Rubber rings open the fingers of this exoskeleton glove. Your part sits on the middle segment, anchors two rings and carries a camera marker.

Datum: the middle joint's axis; lengths run toward the tip, and the end joint is at 27 mm. The cloth is 23 by 19 mm with 8.5 mm corners up to 22 mm, then 21 by 17 mm. Sew nothing within 9 mm of the middle joint. A sensor pocket, 13.3 mm wide and 1.2 mm high, lies on top up to 21.5 mm.

One ring comes from a post at −11 mm, the other from a post at 40 mm. Their cord is 2.5 mm thick, 2.2 when stretched, and pulls up to 10 N. When the middle joint bends by 100 degrees, its ring must clear the pocket by 0.5 mm; the saddle before yours mirrors your support. The end joint bends by 70.

The marker needs an M3 stud, bonded 6 mm deep. 150 a year, no moulds.

The sensor pocket rules out a ring that lies on the cloth, so a 2.4 mm bar between tall cheeks lifts it. The bar stands 1.6 mm past the joint. For 0.6 mm of clearance at 100 degrees its middle must be (10.7 + 0.6 − 1.2 + 1.6 sin 50°) / cos 50° = 17.6 mm above the axis. At the end joint a round nose between low cheeks is enough.

The bar, the cheeks and the tunnel over the pocket would need slides in a mould, so it is sintered in PA12, post upward, and tumbled smooth for the rings.

One 6.5 mm post, at 14 mm, holds both rings, one above the other, under a 9.5 mm head. It is cored to 4.4 mm from below. 10 N at 7.7 mm above the deck gives 77 / 21.3 = 3.6 MPa there. The stud's hole is blind, 3.2 by 6 mm, so the stud stops on its floor.

Four stitch holes lie at 9.5 and 19.5 mm. The saddle is 26.6 mm long, 0.2 mm short of each joint.

The model, in build123d:

```python
"""Finger saddle. On the middle phalanx from joint to joint, pulled both ways; it carries the marker.
The origin is on the middle joint's axis; the fingertip is toward -x, so a length of 14 lies at x = -14."""

import math
from collections import namedtuple
from build123d import *

KNIT = 1.0  # polyester-elastane power knit, which stretches to twice its length and keeps a heat-set shape
THIN = 0.5  # pockets, side gussets, silicone grip bands
SEAM = 0.2  # side seams are whipped edge to edge, with a bite of 3
LAP = 5  # cross seams are lapped, and sewn while the cloth lies open
EASE = 0.05  # between a bar and the tensioner on it
STITCH_HOLE = 1.5  # where nylon is sewn to cloth
Size = namedtuple("Size", "width height corner")
FINGER, LITTLE, THUMB = Size(25, 21, 9.5), Size(23, 19, 8.5), Size(29, 25, 11.5)
Stall = namedtuple("Stall", "before band strip posts")
LONG, SHORT = Stall(21, 10, 36, (-11, 14, 13)), Stall(17, 8, 30, (-8, 12, 11))
Digit = namedtuple("Digit", "knuckle size proximal middle end stall")
FINGERS = {  # middle and end lengths
    "index": Digit((-90, -24, 1.5), FINGER, 41, 27, 25, LONG),
    "middle": Digit((-93, 1.5, 3), FINGER, 48, 27, 25, LONG),
    "ring": Digit((-84, 27, 3), FINGER, 41, 27, 25, LONG),
    "little": Digit((-78, 51.5, 1.5), LITTLE, 35, 23, 22, SHORT),
}
MIDDLE_BEND = [0, 100]
THUMB_END_BEND = [0, 80]
SADDLE_WIDTH, SADDLE_DECK, SADDLE_SHOULDER, SADDLE_DROP = 18, 2.8, 0.3, 3  # heights from the back of the stall
SADDLE_NOSE = 2.5
SADDLE_GAP = 0.4
SADDLE_EARS, EAR_WALL, EAR_STITCH_Y = (8.5, 21), 1.5, 8.6  # by which a root saddle is sewn to the lap
SADDLE_STITCH_Y, FREE_CLOTH = 7.2, 9.5  # no stitch lies nearer to the middle joint, so that the knit can stretch
TUNNEL = (13.8, 8, 1.4)  # for the strip's pocket: width at foot and roof, height
CHEEK = (4, 1.2, 3.2)  # length, thickness, height over the deck
BRIDGE_BAR, BRIDGE_CHEEK, BRIDGE_CLEAR = 2.4, 3.4, 0.6  # the bar that carries a tensioner over a strip, its cheeks' length, and the room over the pocket at full bend
BRIDGE_NOTCH = 6  # under the bar the deck is open, so that its edge doesn't scrape the pocket
POST, POST_HEAD, POST_HEAD_THICK, POST_CORE, POST_FLOOR = 6.5, 9.5, 1.2, 4.4, 1
TENSIONER_WIDTH = 2.1
TENSIONER_THICK = 2.2
TENSIONER_PLAY = 0.2
CHANNEL = POST + 2 * (TENSIONER_WIDTH + TENSIONER_PLAY)
STUD_IN = 6
STUD_HOLE = 3.2
STRIP_THICK = 0.5
POCKET_PLAY = 0.2
POCKET_END = 1


def oval(size, inset=0.0):
    """A digit's section on the YZ plane, set in from the sleeve's outside."""
    with BuildSketch(Plane.YZ) as outline:
        RectangleRounded(size.width - 2 * inset, size.height - 2 * inset, size.corner - inset)
    return outline.sketch


def lapped(size, laps=1):
    """The section inside so many laps."""
    return Size(size.width - 2 * laps * KNIT, size.height - 2 * laps * KNIT, size.corner - laps * KNIT)


def strip_start(stall):
    """The contacts of a stall's strip, from its first joint toward the tip."""
    return LAP + THIN - stall.before


def sleeve_end(stall):
    return strip_start(stall) + stall.strip + POCKET_END + THIN


def bridge_height(size):
    """The middle of the two bars beside a joint that has a strip: at full bend the tensioner between them still clears the pocket."""
    half_bend = math.radians((THUMB_END_BEND if size == lapped(THUMB) else MIDDLE_BEND)[1] / 2)
    pocket = size.height / 2 + STRIP_THICK + POCKET_PLAY + THIN
    return (pocket + BRIDGE_CLEAR - BRIDGE_BAR / 2 + (SADDLE_GAP + BRIDGE_BAR / 2) * math.sin(half_bend)) / math.cos(half_bend)


def level(size, k):
    """On a post: the underside of a tensioner on the deck (0), of one on the bars (1), and of the head over that (2)."""
    if k == 0:
        return size.height / 2 + SADDLE_DECK + TENSIONER_PLAY
    return bridge_height(size) + BRIDGE_BAR / 2 + EASE + (k - 1) * (TENSIONER_THICK + TENSIONER_PLAY)


def saddle(size, start, end, post, stitches, joints, step=None, bridge=True, stud=False, on_lap=False):
    """A deck over the strip's pocket, on two rails that are sewn on fore and aft; lengths count from a joint toward the tip.
    At each joint a round nose between two cheeks guides the tensioner, and meets the next saddle when the finger is straight.
    At a joint with a strip the cheeks rise to a bridge, whose bar carries the tensioner clear of the pocket.
    From the step on, where a sleeve ends, the rails reach down to the cloth under it."""
    top, ends = size.height / 2, (start + SADDLE_GAP / 2, end - SADDLE_GAP / 2)
    both_sides = lambda *corners: [(side * y, z) for side in (1, -1) for y, z in corners[::side]]
    with BuildPart() as part:
        with BuildSketch(Plane.YZ.offset(-ends[1])):
            Polygon(*both_sides((SADDLE_WIDTH / 2, top - SADDLE_DROP), (SADDLE_WIDTH / 2, top + SADDLE_SHOULDER), (CHANNEL / 2, top + SADDLE_DECK)), align=None)
        extrude(amount=ends[1] - ends[0])
        with BuildSketch(Plane.XZ):
            with Locations((-sum(ends) / 2, top + (SADDLE_DECK - SADDLE_DROP) / 2)):
                RectangleRounded(ends[1] - ends[0], SADDLE_DECK + SADDLE_DROP, SADDLE_NOSE)
        extrude(amount=SADDLE_WIDTH, both=True, mode=Mode.INTERSECT)
        if on_lap:
            with BuildPart():
                with BuildSketch(Plane.XY.offset(top - SADDLE_DROP - 1)):
                    with Locations((-ends[0] - SADDLE_EARS[0] / 2, 0)):
                        RectangleRounded(*SADDLE_EARS, EAR_WALL)
                extrude(amount=SADDLE_DROP + 1 + KNIT + EAR_WALL)
                extrude(oval(size, -KNIT - EAR_WALL), end - start, both=True, mode=Mode.INTERSECT)
        for side in (1, -1):
            with BuildSketch(Plane.XZ.offset(side * CHANNEL / 2)):
                for joint in joints:
                    length, height = (BRIDGE_CHEEK, level(size, 2) - top) if bridge and joint == 0 else (CHEEK[0], SADDLE_DECK + CHEEK[2])
                    with Locations((-ends[0] - length / 2 if joint == start else length / 2 - ends[1], top)):
                        RectangleRounded(length, height, 1, align=(Align.CENTER, Align.MIN))
                if bridge:  # a brace behind the tall cheek
                    behind = 1 if end == 0 else -1
                    Polygon(*[(behind * x, z) for x, z in ((BRIDGE_BAR, top), (2 * BRIDGE_CHEEK, top), (BRIDGE_BAR, level(size, 1)))][::behind], align=None)
            extrude(amount=side * CHEEK[1])
        if bridge:
            with Locations((behind * (SADDLE_GAP + BRIDGE_BAR / 2), 0, bridge_height(size))):
                Cylinder(BRIDGE_BAR / 2, CHANNEL + CHEEK[1], rotation=(90, 0, 0))
            with BuildSketch(Plane.XY.offset(top)):
                RectangleRounded(2 * abs(post) - POST_HEAD, BRIDGE_NOTCH, SADDLE_NOSE)
            extrude(amount=SADDLE_DECK, mode=Mode.SUBTRACT)
        with BuildSketch(Plane.YZ):
            RectangleRounded(*lapped(size))
            Polygon(*both_sides((TUNNEL[0] / 2, 0), (TUNNEL[0] / 2, top), (TUNNEL[1] / 2, top + TUNNEL[2])), align=None)
        extrude(amount=end - start, both=True, mode=Mode.SUBTRACT)
        with BuildSketch(Plane.YZ.offset(-start)):
            RectangleRounded(*size)
        extrude(amount=start - (step + SEAM if step else end), mode=Mode.SUBTRACT)
        if on_lap:  # the ears lie on the doubled cloth; between them the strip is drawn out
            with BuildSketch(Plane.YZ.offset(-start)):
                RectangleRounded(*lapped(size, -1))
                Rectangle(TUNNEL[0], 2 * size.height)
            extrude(amount=-LAP - SEAM, mode=Mode.SUBTRACT)
        with Locations(*[(-along, side * (EAR_STITCH_Y if along < start + LAP else SADDLE_STITCH_Y), top) for along in stitches for side in (1, -1)]):
            Cylinder(STITCH_HOLE / 2, size.height, mode=Mode.SUBTRACT)
        head = level(size, 2) if bridge else level(size, 0) + TENSIONER_THICK + TENSIONER_PLAY
        for z0, z1, across in ((top + SADDLE_DECK, head, POST), (head, head + POST_HEAD_THICK, POST_HEAD)):
            with Locations((-post, 0, z0)):
                Cylinder(across / 2, z1 - z0, align=(Align.CENTER, Align.CENTER, Align.MIN))
        fillet(part.faces().sort_by(Axis.Z)[-1].edges(), THIN)
        bore, depth = (STUD_HOLE, STUD_IN) if stud else (POST_CORE, z1 - top)  # the stud's hole is blind
        with Locations((-post, 0, z1)):
            CounterSinkHole(bore / 2, bore / 2 + 0.3, depth, 90)
        if stud:  # cored from below, up to the floor of that hole
            with Locations((-post, 0, top)):
                Cylinder(POST_CORE / 2, z1 - STUD_IN - POST_FLOOR - top, align=(Align.CENTER, Align.CENTER, Align.MIN), mode=Mode.SUBTRACT)
    return part.part


name = "index"

digit = FINGERS[name]

result = saddle(lapped(digit.size), 0, digit.middle, digit.stall.posts[1], (FREE_CLOTH, sleeve_end(digit.stall) - LAP / 2), [0, digit.middle], sleeve_end(digit.stall), stud=True)
```
